- Covers the point where a robot's harness leaves its turning head and enters a 42 mm conduit to the arm.
- Datum: the lower front fixing thread, on the head's milled side face. x forward, z up, depth outward.
- Three M6 threads at (0, 0), (0, 69) and (-221, 23).
- Opening in the head: x -194 to -128, z 13 to 73. A cable clamp at (-116, 53) stands 71 mm out.
- Conduit flange: centre at (-48, 88), 77 mm out, facing up and 27 degrees forward; 36 mm bore, body 52 mm. Three M5: two 38 mm back along the slope and 12 mm to each side, one 36 mm towards the head.
- Keep clear of two stop ledges, 44 mm deep: one from x -4 forward between z 13 and 57, one behind x -218 above z 38.
- Keep clear of the lower arm, which swings past 4 to 96 mm out. As it meets its back stop, its lower edge slopes from (-126, 128) down to (-211, 120), and the stop's buffer, squeezed flat, lets it 6 to 9 mm lower; at its front stop, its rear edge runs from (22, 127) to (78, 0).
- Conduit tugs as the arm moves; spatter. 400 a year.

The leads need a deep, smooth room in which to turn from the head's opening up into the conduit. A sand-cast A356 shell gives that in one piece, with the sloping outlet face built in. The shell is 111 mm deep, which takes the clamp and the conduit flange. Its top is 5 mm below the lower arm as that meets its back stop, before the stop's buffer gives. Each millimetre that the buffer gives brings the arm 0.7 mm nearer, so after 7 of its 10 mm the arm strikes the box, and a runaway can squeeze it that far. The top's rear corner must therefore come down by 4 mm, from z 416 to 412 in `HARNESS_BOX`, which leaves 1 mm even with the buffer squeezed flat.

Walls and floor are 7 mm, and the sides have 1 degree of draft. The casting is open towards the head, so one core forms the inside. The rim is milled to seat on the head.

Under the conduit flange's three screws an inner pad leaves 8 mm of metal, which holds the M5 threads against the conduit's tugging. The pad ends 6 mm in front of the outlet's centre, and from there forward the milling leaves 4 to 5 mm of wall. The outlet is milled at the conduit's own angle, so the conduit leaves without a kink.

Three ears, 9 mm thick, reach the M6 threads. The two front ones stand above and below the front ledge, and the rear one lies below the back ledge. A low rib crosses the front wall.

CAD program (CadQuery, mm):

```python
"""Harness box.

The origin is on the S axis, about which the head turns, at the floor: x forward, z up, and depth outward along -y.
The brief's datum, the lower front thread, lies at (102, -139, 295).
"""

from math import acos, atan2, copysign, cos, degrees, dist, pi, radians, sin, tan
import cadquery as cq

DRAFT = 1.5
STOCK = 3  # machining stock on castings
CLEAR = {3: 3.4, 4: 4.5, 5: 5.5, 6: 6.6, 8: 9, 10: 11, 12: 13.5, 16: 18}
HARNESS_BOX = [(-108, 299, 20), (91, 293, 14), (91, 368, 14), (2, 413, 24), (-46, 416, 14), (-60, 398, 14), (-106, 398, 14)]
HARNESS_Y0 = -139
HARNESS_Y1 = -250
HARNESS_EAR = 9
CONDUIT_BORE = 36


def rounded(corners):
    """The corner circles (u, v, r) of a polygon that runs anticlockwise; r is negative at a hollow corner."""
    circles = []
    for a, (u, v, r), b in zip(corners[-1:] + corners, corners, corners[1:] + corners):
        p, q = cq.Vector(a[0] - u, a[1] - v, 0).normalized(), cq.Vector(b[0] - u, b[1] - v, 0).normalized()
        turn = q.cross(p).z
        centre = cq.Vector(u, v, 0) + (p + q) * (r / abs(turn))
        circles.append((centre.x, centre.y, copysign(r, turn)))
    return circles


def oblong(u0, u1, v0, v1, r):
    return rounded([(u0, v0, r), (u1, v0, r), (u1, v1, r), (u0, v1, r)])


def shrunk(circles, by):
    return [(u, v, r - by) for u, v, r in circles]


def arcs_of(circles):
    """For each circle the start, middle and end of its arc in a band laid round all of them."""
    pairs = zip(circles, circles[1:] + circles[:1])
    normals = [atan2(b[1] - a[1], b[0] - a[0]) - acos((a[2] - b[2]) / dist(a[:2], b[:2])) for a, b in pairs]
    arcs = []
    for (u, v, r), first, last in zip(circles, normals[-1:] + normals, normals):
        sweep = (last - first) % (2 * pi) if r > 0 else -((first - last) % (2 * pi))
        arcs.append([(u + r * cos(first + sweep * k), v + r * sin(first + sweep * k)) for k in (0, 0.5, 1)])
    return arcs


def band(circles, workplane):
    """The wire of straight lines and arcs round the circles."""
    arcs = arcs_of(circles)
    start, middle, end = arcs[0]
    wire = workplane.moveTo(*start).threePointArc(middle, end)
    for start, middle, end in arcs[1:]:
        wire = wire.lineTo(*start).threePointArc(middle, end)
    return wire.close()


def side(y):
    """The plane of a side view (x, z); its normal points to -y."""
    return cq.Workplane("XZ", origin=(0, y, 0))


def slab(circles, y, length, edge, draft=DRAFT):
    """The outline drawn out of the side plane with draft, its far edge rounded."""
    near = band(circles, side(y)).val()
    far = band(shrunk(circles, length * tan(radians(draft))), side(y - length)).val()
    solid = cq.Solid.makeLoft([near, far], True)
    return cq.Workplane(obj=solid).faces("<Y").edges().fillet(edge)


HARNESS_EARS = [(102, 295), (102, 364), (-119, 318)]
SLOPE = degrees(atan2(HARNESS_BOX[3][1] - HARNESS_BOX[2][1], HARNESS_BOX[2][0] - HARNESS_BOX[3][0]))
# the conduit's seat on the box's slope
OUTLET = cq.Location((HARNESS_BOX[2][0], -216, HARNESS_BOX[2][1]), (0, SLOPE, 0)) * cq.Location((-40, 0, -3))
OUTLET_SCREWS = [(-38, -12), (-38, 12), (0, 36)]

rim = HARNESS_Y0 + STOCK
depth = rim - HARNESS_Y1
outlet = cq.Workplane(cq.Plane(OUTLET))

# casting
skin = slab(shrunk(rounded(HARNESS_BOX), -1), rim, depth, 7, 1)
for x, z in HARNESS_EARS:
    skin = skin.union(slab([(x, z, 10), (x - copysign(18, x), z, 12)], rim, HARNESS_EAR + STOCK, 2))
# rib across the front
skin = skin.union(slab([(HARNESS_BOX[1][0] + 2, 326, 5), (HARNESS_BOX[1][0] - 1.5, 326, 6)], rim, depth - 9, 2, 1))

core = slab(shrunk(rounded(HARNESS_BOX), 6), rim, depth - 7, 4, 1)
# pad under the conduit's flange
core = core.cut(band(oblong(-55, 6, -50, 50, 4), outlet.workplane(offset=-8)).extrude(30))
box = skin.cut(core)

# rim and ear screws
box = box.cut(band(oblong(-150, 135, 275, 435, 45), side(HARNESS_Y0)).extrude(-(STOCK + 1)))
box = box.cut(side(HARNESS_Y0).pushPoints(HARNESS_EARS).circle(CLEAR[6] / 2).extrude(HARNESS_EAR + 1))

# outlet: face, bore and M5 threads
box = box.cut(band(oblong(-62, 46, -44, 48, 11), outlet).extrude(8))
box = box.cut(cq.Workplane(cq.Plane(OUTLET)).circle(CONDUIT_BORE / 2).extrude(-12))
box = box.cut(cq.Workplane(cq.Plane(OUTLET)).pushPoints(OUTLET_SCREWS).circle(5 / 2).extrude(-12))

result = box
```
